This arm swings a rod of a fast parallel robot. Two arms, mirror images, work side by side in a 64 mm slot; design the left one, 180 a year.

Measure sideways from the slot's middle plane, which neither arm may cross while the robot runs. To change one arm, the other can be swung aside.

- Shoulder: a reducer flange at 22, to ISO 9409-1-31.5-4-M5. Its 5 mm dowel stands 5 proud and must stay in place when the arm is changed through the slot's open front.
- Elbow, 140 from the shoulder axis: two flanged bearings, 19 in diameter with 22 × 1.5 flanges, outer faces at 4 and 24.5.
- The rod pulls with up to 250 N in the plane at 37. The drive gives 34 N m.
- Urethane buffers, 20 across and centred at 14, end the travel. At 32° up, the upper one, centred 34 above the axis, must be met on its upright face, 26.3 toward the hub. At 113° down, the lower one is met on a face 24 from the axis, which leans 17° from upright, its foot toward the hub.
- The slot's roof has its underside 52 above the axis, and runs with a radius of 34 into the back wall, 40 toward the hub.

Every gram moves at several g.

Low mass and a stiff grip on the elbow call for aluminium, milled from plate in two set-ups. 7075-T6 is hardly stiffer than other alloys, but its strength suits the thin eye and the heel's blows on its buffer. The blade is 10 mm thick, from 9 to 19 mm off the middle plane, and in line with the buffers. It tapers from 24 mm radius at the shoulder toward 9.5 mm at the tip, where an 11 mm radius eye surrounds the bearings.

The rod pulls 23 mm beside the blade's middle, so it twists the blade with 250 × 23 = 5.8 N m. Where the blade is about 21 mm deep, that gives some 11 MPa.

A 44 mm boss reaches out to the reducer. A spigot 3 mm long centres the arm, while the dowel lies in a radial slot and only sets the angle. The arm comes off with 8.5 mm of sideways travel, since the spigot's end must clear the dowel's before the arm can slide out at the front, and the dowel keeps the zero. This takes the elbow's inner bearing 4.5 mm over the middle plane, where the twin's begins at 4, so the twin is swung aside first. The bolt seats are 13 mm wide, for flanged hexagon heads that a spanner reaches through the slot.

The lower edge meets one buffer. A heel, 61° from the blade, meets the other.

The model, in CadQuery:

```python
"""Upper arm, left: x runs to the elbow, y up, and z toward the reducer from the blade's inner face, 9 from the slot's middle plane."""

import math
import cadquery as cq

ARM_L = 140
ARM_UP = 31
OVERRUN = 1  # degrees from a limit to its buffer
LEAD, SEAT_LEAD = 0.5, 0.3  # lead-in of bores and spigots, and of small seats
CLEAR = {3: 3.4, 4: 4.5, 5: 5.5, 6: 6.6, 8: 9}


def polar(r, angles):
    return [(r * math.cos(math.radians(a)), r * math.sin(math.radians(a))) for a in angles]


def turned(points, angle):
    c, s = math.cos(math.radians(angle)), math.sin(math.radians(angle))
    return [(x * c - y * s, x * s + y * c) for x, y in points]


DOWEL, DOWEL_L, DOWEL_DEPTH = 5, 12, 6
DOWEL_SLOT = 1.5  # a dowel that only clocks a piece lies in a slot that much longer than wide, which points at the other dowel or the spigot
DOWEL_ROOM = DOWEL_DEPTH + 1  # depth of the dowel's hole in the reducer's flange
REDUCER_AT = 22
ISO_SCREWS = polar(15.75, range(45, 360, 90))  # ISO 9409-1-31.5-4-M5
ISO_DOWEL = (15.75, 0)
ISO_PILOT = 20
ARM_AT, ARM_T, ARM_HUB_R, ARM_TIP_R = 9, 10, 24, 9.5
ARM_BOSS_D, ARM_SPIGOT_D, ARM_SPIGOT = 44, ISO_PILOT - 0.02, 3
ARM_BOSS = REDUCER_AT - ARM_AT
ELBOW_EYE_R, ELBOW_INNER, ELBOW_OUTER = 11, 3.5, 4  # the eye and its two bosses are sized by the elbow's bearings
ELBOW_FACES = (ARM_T + ELBOW_OUTER, -ELBOW_INNER)
ARM_SINK_D = 13
ARM_SINK = 1.4
ARM_DOWEL_AT = REDUCER_AT + DOWEL_ROOM - DOWEL_L  # m6, pushed to the floor of the output flange's H7 hole; the arm's slot shuts it in
ARM_SLOT_DEPTH = REDUCER_AT - ARM_DOWEL_AT + 0.4
ARM_TAPER = math.degrees(math.asin((ARM_HUB_R - ARM_TIP_R) / ARM_L))
HEEL_L, HEEL_R, HEEL_LEAN, HEEL_FILLET = 41.5, 4, 15, 8.5  # its tip sweeps a radius of 50.1 about the axis, under the slot's roof at 52
HEEL_MEETS = 3  # degrees past upright, toward the hub, at which the heel's tip meets the upper buffer
HEEL_ANGLE = 90 + HEEL_MEETS - ARM_UP - OVERRUN
F698 = dict(bore=8, land=11, d=19, width=6, flange=22, proud=1.5)
SEAT_BOND = 0.02  # outer rings are set in retaining compound, and the load presses each against its flange
MINI_SEAT = F698["d"] + SEAT_BOND


def arm_blade():
    hub_x, hub_y = polar(ARM_HUB_R, [90 - ARM_TAPER])[0]
    # where the tapered flanks run into the eye
    eye_angle = 90 - ARM_TAPER + math.degrees(math.acos(ARM_TIP_R / ELBOW_EYE_R))
    eye_x, eye_y = polar(ELBOW_EYE_R, [eye_angle])[0]
    eye_x += ARM_L

    root, end, nose = turned([(0, ARM_HUB_R), (HEEL_L, ARM_HUB_R), (HEEL_L, ARM_HUB_R - HEEL_R)], HEEL_ANGLE)
    nose_mid, back = [
        (nose[0] + x, nose[1] + y) for x, y in polar(HEEL_R, [(90 + HEEL_ANGLE + HEEL_LEAN) / 2, HEEL_LEAN])
    ]
    # where the heel's back runs into the upper flank
    nx, ny = polar(1, [90 - ARM_TAPER])[0]
    dx, dy = polar(1, [HEEL_LEAN - 90])[0]
    run = (ARM_HUB_R - nx * back[0] - ny * back[1]) / (nx * dx + ny * dy)
    foot = (back[0] + run * dx, back[1] + run * dy)

    return (
        cq.Workplane("XY")
        .moveTo(hub_x, -hub_y)
        .lineTo(eye_x, -eye_y)
        .threePointArc((ARM_L + ELBOW_EYE_R, 0), (eye_x, eye_y))
        .lineTo(*foot)
        .lineTo(*back)
        .threePointArc(nose_mid, end)
        .lineTo(*root)
        .threePointArc((-ARM_HUB_R, 0), (hub_x, -hub_y))
        .close()
        .extrude(ARM_T)
        # the inside corners: the heel's foot and both sides of the eye
        .edges("|Z")
        .filter(lambda e: 10 < e.Center().x < ARM_L)
        .fillet(HEEL_FILLET)
    )


outer, inner = ELBOW_FACES

# blade, boss and spigot
arm = (
    arm_blade()
    .union(cq.Workplane("XY").circle(ARM_BOSS_D / 2).extrude(ARM_BOSS))
    .union(cq.Workplane("XY").circle(ARM_SPIGOT_D / 2).extrude(ARM_BOSS + ARM_SPIGOT))
    .faces(">Z")
    .edges()
    .chamfer(LEAD)
)

# elbow eye with its bearing seats
arm = (
    arm.union(cq.Workplane("XY", origin=(ARM_L, 0, inner)).circle(ELBOW_EYE_R).extrude(outer - inner))
    .copyWorkplane(cq.Workplane("XY", origin=(ARM_L, 0, outer)))
    .hole(MINI_SEAT)
    .edges("%CIRCLE")
    .filter(lambda e: abs(e.radius() - MINI_SEAT / 2) < 1e-3)
    .chamfer(SEAT_LEAD)
)

# slot for the dowel: it bears on its flanks only, and is free toward the spigot
slot = (
    cq.Workplane("XY", origin=(*ISO_DOWEL, ARM_BOSS))
    .slot2D(DOWEL_SLOT + DOWEL, DOWEL)
    .extrude(-ARM_SLOT_DEPTH)
)
arm = (
    arm.cut(slot)
    .edges(
        cq.selectors.BoxSelector(
            (ISO_DOWEL[0] - DOWEL, -DOWEL, ARM_BOSS - 0.1),
            (ISO_DOWEL[0] + DOWEL, DOWEL, ARM_BOSS + 0.1),
        )
    )
    .chamfer(SEAT_LEAD)
)

# screws to the reducer, sunk in the inner face
arm = (
    arm.copyWorkplane(cq.Workplane(cq.Plane((0, 0, 0), (1, 0, 0), (0, 0, -1))))
    .pushPoints(ISO_SCREWS)
    .cboreHole(CLEAR[5], ARM_SINK_D, ARM_SINK)
)

result = arm
```
